- The nut that holds a lampshade on, and the ornament at the lamp's highest point. It is undone by hand for each bulb change.
- Datum: the top face of the shade's carrier plate, which it clamps. The plate has a 6.6 mm hole.
- A 1/4-27 stud, 6.35 mm in diameter, stands 7 mm above the datum.
- The shade's top lies 29 mm above the datum, with a round opening 72 mm across. Fingers must be able to grip the finial there, and warm air from a bulb of up to 60 W must still get out.
- It has to be visible from the side, above the shade.
- 1,200 a year.

The stud ends well down inside the shade, so the finial needs a neck to bring its grip up to the opening. The neck is 12 mm across and clamps the plate round its hole. On it sits a 25 mm ball, centred 30.5 mm above the plate. The ball's top is at 43 mm, so 14 mm of it shows above the shade.

Round the ball, 23.5 mm of the opening stays free on every side, for fingers and for warm air.

The 1/4-27 thread is 11 mm deep. The stud uses 7 mm, about seven turns, and cannot bottom before the plate is clamped. The 5.4 mm tapping hole goes on to 15 mm, which gives the tap room to run out.

Brass C360 is turned in one piece from bar, with a 0.4 mm chamfer at the foot, then polished and lacquered.

The model, in FreeCAD:

```python
"""Finial."""

import FreeCAD as App
import Part
from FreeCAD import Vector

EDGE = 0.4
ELBOW_Z = 1207
RISER_H = 35
HEAD_Z = ELBOW_Z + RISER_H
EAR_Z = 13
HARP_H = 152
HARP_SEAT = 3
FINIAL_THREAD = 6.35
SPIDER_Z = HEAD_Z + EAR_Z + HARP_H + HARP_SEAT
SPIDER_T = 2
BALL_D, HEIGHT = 25, 1455
NECK_D, FINIAL_TAP, FINIAL_DRILL, FINIAL_HOLE = 12, 11, 5.4, 15
BALL_Z = HEIGHT - BALL_D / 2 - SPIDER_Z - SPIDER_T

neck = Part.makeCylinder(NECK_D / 2, BALL_Z)
neck = neck.makeChamfer(EDGE, [e for e in neck.Edges if e.BoundBox.ZMax < EDGE])
ball = Part.makeSphere(BALL_D / 2, Vector(0, 0, BALL_Z))

finial = neck.fuse(ball)
finial = finial.cut(Part.makeCylinder(FINIAL_DRILL / 2, FINIAL_HOLE))
finial = finial.cut(Part.makeCylinder(FINIAL_THREAD / 2, FINIAL_TAP))

result = finial
Part.show(result)
```
